- Support for a flight controller and a radio receiver in the rear bay of a model aircraft.
- Measure y aft from the nose, z up from the belly, x from the centre line.
- Rails in the bay: x ±13, 0.9 mm wide, top at z = 5, ending at y = 224. Each has a tooth 1.2 mm high from y 190.5 to 203.5. The tray is lowered on from above.
- A wing tube crosses the bay at y 169 to 175, and another tray ends at y = 168.
- Flight controller: 27 mm square, 1.6 mm thick, centred on y = 197, holes on a 20 mm square. It sits between soft dampers 1.5 mm high above and below, and parts under it need about 5 mm of air.
- Receiver: 18 x 11 x 3 mm, lying flat behind the controller.
- Both boards weigh 5.3 g; a 20 g landing makes that about 1 N.
- Warm electronics, 35 °C outside.
- 50 a year.

With only 1 N to carry, the deck can be thin: 1.2 mm of PETG, which tolerates warm boards better than PLA. It is 29 mm wide, so it rests on both rails, and 43 mm long, which leaves room for the receiver behind the controller.

Notches in both edges drop over the rails' teeth with 0.1 mm of play. They fix the tray lengthwise and sideways, so the glue only has to hold it down.

Four posts, 5.4 mm across and 5.6 mm high, lift the controller off the deck. Each has a 1.7 mm pilot hole through post and deck for a 2.2 mm tapping screw. A 9.5 mm screw passes two dampers and the board, 4.6 mm in all, and still bites 4.9 mm. That saves inserts.

A 13 x 22 mm window under the controller saves weight. The tray prints flat, with the posts growing straight up.

The part in CadQuery (millimetres):

```python
"""Equipment tray. Drawn in its place in the aircraft: x from the centre line, y aft from the nose, z up from the belly. It carries the flight controller and the receiver."""

import cadquery as cq

SHELL = 0.9
GLUE = 0.1  # play to each side in a glued or pushed seat
TRAY_Z = 5
TRAY_T = 1.2
RAIL_X = 13
DECK = TRAY_Z + TRAY_T
REAR_TRAY = (181, 224)
REAR_TEETH = (190.5, 203.5)
CONTROLLER_Y = 197
CONTROLLER_POST = 5.6
CONTROLLER_HOLES = [(x, y) for x in (-10, 10) for y in (-10, 10)]  # 20 x 20 pattern
POST_D, PILOT_D = 5.4, 1.7

front, rear = REAR_TRAY
tray = (
    cq.Workplane("XY", origin=(0, (front + rear) / 2, TRAY_Z))
    .rect(2 * RAIL_X + 3, rear - front)
    .extrude(TRAY_T)
    .edges("|Z")
    .fillet(2)
)
window = (
    cq.Workplane("XY", origin=(0, CONTROLLER_Y, TRAY_Z))
    .rect(13, 22)
    .extrude(TRAY_T)
    .edges("|Z")
    .fillet(4)
)
notches = (  # notches for the rails' teeth
    cq.Workplane("XY", origin=(0, sum(REAR_TEETH) / 2, TRAY_Z))
    .pushPoints([(-RAIL_X - 1.5, 0), (RAIL_X + 1.5, 0)])
    .rect(3 + SHELL + 2 * GLUE, REAR_TEETH[1] - REAR_TEETH[0] + 2 * GLUE)
    .extrude(TRAY_T)
)
posts = (
    cq.Workplane("XY", origin=(0, CONTROLLER_Y, DECK))
    .pushPoints(CONTROLLER_HOLES)
    .circle(POST_D / 2)
    .extrude(CONTROLLER_POST)
)
tray = (
    tray.cut(window)
    .cut(notches)
    .union(posts)
    .faces(">Z")
    .workplane(origin=(0, CONTROLLER_Y, 0))
    .pushPoints(CONTROLLER_HOLES)
    .hole(PILOT_D)
)

result = tray
```
